A 0.8 kg measuring head hangs beside a robot's tool flange, and this part closes the head and carries it. Positions count from the flange's axis and face.

- Flange: Ø63 face, 31.5 H7 recess 6 mm deep, four M6 threads on Ø50 at 45° to the head's direction, and a 6 H7 hole on that circle on the head's side.
- Head case: 170 × 90 mm with 7 mm corners, its middle 79 mm from the axis and its long side crosswise. Its rebate, 166 × 86 with 5.5 mm corners and 1.8 deep, has its floor 8 mm below the flange face.
- Four M3 screws rise from the case, 78.5 and 38.5 mm either side of its middle, and reach 4.5 mm above the rebate's floor.
- The head must come off the arm's flange without its case being opened.
- A hand may push the far edge with 50 N.
- Yearly need: 1,000.

To keep the flange screws outside the case, the plate grows a round-ended tongue, 68 wide, past the case's edge. Four countersunk M6 holes open on its underside, and the nearest head clears the case by 9.6. A 2 mm high pilot fits the flange's recess, and a reamed hole takes the locating pin.

I mill it from 6061-T6, 6 thick, with a 2 mm spigot that drops into the case's rebate with 0.1 of play all round. It seats on the rebate's floor, so the plate clears the case's rim by 0.2. A pocket of 158 × 62 leaves a 2 mm skin and saves about 0.16 kg on the end of the arm. The hand push bends the pocketed section with 50 × 76 = 3,800 N mm. That section's modulus is about 160 mm³, so it sees some 24 MPa even if the case gives no help, far below the alloy's yield. The M3 threads are blind, so the top stays closed. A 3 mm chamfer runs round the upper edge.

CAD program (CadQuery, mm):

```python
"""Head lid. The origin is the case's middle, on the plate's underside; the flange's axis is at y = 79 and its face at z = 6."""

import cadquery as cq

SLIP = 0.04  # pilots and bonded seats, taken off the shaft
BREAK = 0.3  # cut edges that a hand meets


def paired(*points):
    return tuple((x, y * side) for x, y in points for side in (1, -1))


TOOL_CIRCLE = 50
TOOL_RECESS = (31.5, 6)
TOOL_DOWEL = 6
TOOL_SCREW = (6.6, 2.24 * 6)  # M6: clearance, countersink
HEAD, HEAD_CORNER, HEAD_REACH = (170, 90, 48), 7, 79  # reach: from the flange's axis to its middle
LID_T = 6
LID_EDGE = 3
TONGUE_W = 68
TONGUE_BLEND = 5.5
LID_PILOT = 2
LID_POCKET = (158, 62, 12)
LID_SKIN = 2
HEAD_REBATE = 2  # from the plate's underside to the rebate's floor; the case's rim stands 0.2 lower than the plate
HEAD_SCREWS = paired((78.5, 38.5), (-78.5, 38.5))
HEAD_THREAD = (3, 2.5, 5.4, 6.4)  # M3: thread, drill, depth of thread, depth of drill

UNDER = cq.Plane((0, 0, 0), (1, 0, 0), (0, 0, -1))
REBATE = (HEAD[0] - 4, HEAD[1] - 4, HEAD_CORNER - 1.5)
LID_SPIGOT = (REBATE[0] - 0.2, REBATE[1] - 0.2, REBATE[2])


def rounded_block(length, width, corner, bottom, height):
    return (
        cq.Workplane("XY", origin=(0, 0, bottom))
        .rect(length, width)
        .extrude(height)
        .edges("|Z")
        .fillet(corner)
    )


tongue = (
    cq.Workplane("XY", origin=(0, HEAD_REACH / 2, 0))
    .slot2D(HEAD_REACH + TONGUE_W, TONGUE_W, 90)
    .extrude(LID_T)
)
tongue_corners = cq.selectors.BoxSelector(
    (-TONGUE_W / 2 - 1, HEAD[1] / 2 - 1, 0), (TONGUE_W / 2 + 1, HEAD[1] / 2 + 1, LID_T)
)

lid = (
    rounded_block(HEAD[0], HEAD[1], HEAD_CORNER, 0, LID_T)
    .union(tongue)
    .edges("|Z")
    .edges(tongue_corners)
    .fillet(TONGUE_BLEND)
)
lid = lid.faces(">Z").edges().chamfer(LID_EDGE)
lid = lid.faces("<Z").edges().chamfer(BREAK)

lid = lid.union(rounded_block(*LID_SPIGOT, -HEAD_REBATE, HEAD_REBATE))
lid = lid.cut(rounded_block(*LID_POCKET, -HEAD_REBATE, LID_T - LID_SKIN + HEAD_REBATE))

# pilot in the flange's recess
pilot = (
    cq.Workplane("XY", origin=(0, HEAD_REACH, LID_T))
    .circle((TOOL_RECESS[0] - SLIP) / 2)
    .extrude(LID_PILOT)
    .faces(">Z")
    .edges()
    .chamfer(0.5)
)
lid = lid.union(pilot)

# tapped holes for the head's screws
thread, drill, thread_depth, drill_depth = HEAD_THREAD
tapped = (
    cq.Workplane("XZ")
    .polyline([
        (0, -0.5),
        (thread / 2, -0.5),
        (thread / 2, thread_depth),
        (drill / 2, thread_depth),
        (drill / 2, drill_depth),
        (0, drill_depth + 0.18 * drill),
    ])
    .close()
    .revolve(360, (0, 0, 0), (0, 1, 0))
)
for x, y in HEAD_SCREWS:
    lid = lid.cut(tapped.translate((x, y, -HEAD_REBATE)))

# the flange's screws and dowel, from the underside
lid = (
    lid.copyWorkplane(cq.Workplane(UNDER))
    .center(0, -HEAD_REACH)
    .polarArray(TOOL_CIRCLE / 2, 45, 360, 4)
    .cskHole(*TOOL_SCREW, 90)
)
lid = (
    lid.copyWorkplane(cq.Workplane(UNDER))
    .pushPoints([(0, TOOL_CIRCLE / 2 - HEAD_REACH)])
    .hole(TOOL_DOWEL)
)

result = lid
```
